When a delivery robot has no power, a key must still unlock both doors of a bay. A cam on the lock pushes up in the middle, and this part passes the lift on to two lock bolts.

- The bolts stand upright, 77.2 mm left and right of the cam. Each has a 3 mm threaded tail that rises from a flat-topped solenoid, 25 mm across, with a nut on it.
- The part rests on both solenoids under the nuts, and the cam touches its underside.
- Stroke: 8 mm upward. The bolts are free after 4 mm.
- Each bolt's spring resists with up to 2 N.
- In normal use the bolts move by themselves and must not drag the part along.
- Rarely used, but it must work after years without care.
- 6,000 a year.

A flat bar with two holes is enough, because gravity returns it and the tails guide it. It measures 166 × 12 × 2 mm.

The holes are 3.6 mm for 3 mm tails. The bolts can rise through them without moving the bar, and the bar doesn't bind if the cam lifts it slightly askew. The nuts can't pass, so the bar takes the bolts along when the key is turned.

The cam pushes with 2 × 2 = 4 N in the middle of a 154 mm span. That gives 4 × 154 / 4 / 8 = 19 MPa and bends the bar by 0.2 mm, which matters little when 8 mm of lift is there for a need of 4.

I choose stainless steel 304, since rust at the holes could jam a part that hardly ever moves. It is laser-cut, and tumbling smooths the edges that slide on the tails.

The model, in FreeCAD:

```python
"""Release bar. It lies on both solenoids, under the nuts on their bolts' tails."""

import math
import FreeCAD as App
import Part
from FreeCAD import Vector


def polar(radius, angle):
    return Vector(radius * math.cos(math.radians(angle)), radius * math.sin(math.radians(angle)), 0)


def lean(depth, angle):
    """How far a face at that angle strays over its depth."""
    return depth * math.tan(math.radians(angle))


def paired(*points):
    """Each point on the left and on the right."""
    return [(side * x, *rest) for x, *rest in points for side in SIDES]


SIDES = (-1, 1)
SEAM = 0.6  # by which the holes are wider than the tails
# The outline of the robot's body, in plan; here it only serves to place the bolts
DRAFT = 0.6  # degrees
REAR = -232
FRONT = 250
REAR_R = 90
FRONT_R = 200
SIDE_DRAFT = DRAFT  # the body's sides spread toward the front
SHELL_END, JAMB_R = 81, 60  # where the sides end and turn into the front corners
REAR_CORNER = Vector(133, REAR + REAR_R, 0)
SIDE_START = REAR_CORNER + polar(REAR_R, -SIDE_DRAFT)
SIDE_END = Vector(SIDE_START.x + lean(SHELL_END - SIDE_START.y, SIDE_DRAFT), SHELL_END, 0)
JAMB_CORNER = SIDE_END - polar(JAMB_R, -SIDE_DRAFT)
JAMB_ANGLE = math.degrees(math.asin((JAMB_CORNER.y - FRONT + FRONT_R) / (FRONT_R - JAMB_R)))
FRONT_CORNER = JAMB_CORNER - polar(FRONT_R - JAMB_R, JAMB_ANGLE)
BOLT_ANGLE = 72
BOLT_TAIL = 3
BOLT_AT = FRONT_CORNER + polar(156, BOLT_ANGLE)
RELEASE_W = 12
RELEASE_T = 2


def holes(points, diameter, thickness):
    """Round holes through the sheet."""
    return [Part.makeCylinder(diameter / 2, thickness + 2, Vector(x, y, -1)) for x, y in points]


def flat_piece(width, length, corner, thickness, *patterns):
    """A rounded rectangle of sheet; each pattern is a list of hole centres and their diameter."""
    piece = Part.makeBox(width, length, thickness, Vector(-width / 2, -length / 2, 0))
    piece = piece.makeFillet(corner, [e for e in piece.Edges if e.BoundBox.ZLength > thickness / 2])
    for points, diameter in patterns:
        piece = piece.cut(holes(points, diameter, thickness))
    return piece


result = flat_piece(2 * BOLT_AT.x + RELEASE_W, RELEASE_W, 3, RELEASE_T, (paired((BOLT_AT.x, 0)), BOLT_TAIL + SEAM))
Part.show(result)
```
